A steel core, 6.4 mm across and 11.6 mm long, has to slide freely inside the trip coil of a breaker pole without touching the winding, and this part guides it and carries it at rest. Measured down from the inner face of the yoke's upper leg, a fixed core of 6.6 mm diameter reaches to 5 mm, the moving core rests with its lower end at 19.2 mm and rises by 2.6, and a case rib 3 mm wide lies at 20.25 mm; the coil's bore and the hole in the yoke's lower leg are both 8.7 mm. A spring presses the core down with 1.1 N, the part is slipped on from below after both cores, and 1.5 million are needed a year for cabinets at up to 40 °C.

Between core and coil there is only (8.7 - 6.4) / 2 = 1.15 mm, which has to hold a wall and two clearances. The answer is a thin cup, moulded over a core pin.

- **Wall:** 0.8 mm, with an outside of 8.5 mm at the rim that slips through coil and yoke.
- **Bore:** 6.9 mm at the rim, which passes over the fixed core. Half a degree of draft lets the mould's pin out, and brings the bore to about 6.56 mm at the bottom, still free of the moving core. The outside narrows by the same angle, so the wall stays even.
- **Closed end:** 1 mm thick, it is the core's rest. The cup is 20.2 mm long and is shut in between yoke and case rib, so it needs no clip or glue.
- **Material:** glass-filled PBT takes up very little moisture. Nylon would swell, and between yoke and rib the cup has only 20.25 - 20.2 = 0.05 mm to grow in, a quarter of a percent of its length. The bore would widen rather than close on the core, which near the bottom has less than 0.1 mm on each side.

The part in FreeCAD (millimetres):

```python
"""Coil sleeve."""

import math

import FreeCAD as App
import Part
from FreeCAD import Vector

DRAFT = 0.5
PLAY = 0.15
FIXED_D = 6.6
FIXED_L = 5
CORE_L = 11.6
STROKE = 2.6
SLEEVE_D, SLEEVE_END, SLEEVE_DEPTH = 8.5, 1, FIXED_L + STROKE + CORE_L


def layer(start, end, radius):
    """A circle at start, extruded to end; it narrows on the way by the draft."""
    length = abs(end - start)
    end_radius = radius - length * math.tan(math.radians(DRAFT))
    return Part.makeCone(radius, end_radius, length, Vector(0, 0, start), Vector(0, 0, end - start))


sleeve = layer(0, -SLEEVE_DEPTH - SLEEVE_END, SLEEVE_D / 2)
sleeve = sleeve.cut(layer(0, -SLEEVE_DEPTH, FIXED_D / 2 + PLAY))

result = sleeve
Part.show(result)
```
